Design the plate that carries a robot's power inlet and closes the opening behind it, on a sloping face of a cast column.
- Datum: centre of the opening; x up the slope, y across.
- Opening 46 (x) × 50 (y) mm. The flat face round it is about 64 × 70 mm.
- M3 threads in that face at (±25, ±29.5).
- Connector at (−6, 0): M25 × 1.5 thread, 9 mm long behind its flange of 32 mm; its nut is 3 mm thick.
- The earth lead ends inside at (15, −18.5) on an M4 ring terminal. The plate itself must be earthed there.
- The plug is pushed in and pulled out by hand.
- Indoors, dry. Yearly need: 600.

I make this a flat laser-cut plate of 3 mm mild steel, 61 × 67 mm with R4 corners. It stays inside the machined face and overlaps the opening by 7.5 mm along the slope and 8.5 mm across.

The thickness suits the connector: plate and nut take 6 of its 9 mm of thread, so the nut has full engagement, and 3 mm steel doesn't flex when the plug is pulled. The connector's hole is 25.2 mm, well covered by its 32 mm flange.

For the earth I cut a 4 mm hole for a self-clinching M4 stud. Pressed into the sheet, it needs no screw head outside and can't turn while its nut is tightened. Some 13 mm of metal remains between the two holes. The finish is zinc rather than paint, so the stud and the ring terminal meet conducting metal.

CAD program (build123d, mm):

```python
"""Power plate."""

from build123d import *

CLEAR = {3: 3.4, 4: 4.5, 5: 5.5, 8: 9}


def both_sides(*points):
    return [(x, side * y) for x, y in points for side in (1, -1)]


SLOPE_PLATE = (61, 67)
SLOPE_SCREWS = both_sides((25, 29.5), (-25, 29.5))
SHEET = 3
POWER_AT = (-6, 0)
POWER_M = 25
PLATE_EARTH = (15, -18.5)


def plate_flat(size, screws, corner=4):
    with BuildSketch() as flat:
        RectangleRounded(*size, corner)
        with Locations(*screws):
            Circle(CLEAR[3] / 2, mode=Mode.SUBTRACT)
    return flat.sketch


def power_plate_flat():
    with BuildSketch() as flat:
        add(plate_flat(SLOPE_PLATE, SLOPE_SCREWS))
        with Locations(POWER_AT):
            Circle(POWER_M / 2 + 0.1, mode=Mode.SUBTRACT)
        with Locations(PLATE_EARTH):  # for a self-clinching stud M4
            Circle(2, mode=Mode.SUBTRACT)
    return flat.sketch


with BuildPart() as plate:
    extrude(power_plate_flat(), SHEET)

result = plate.part
```
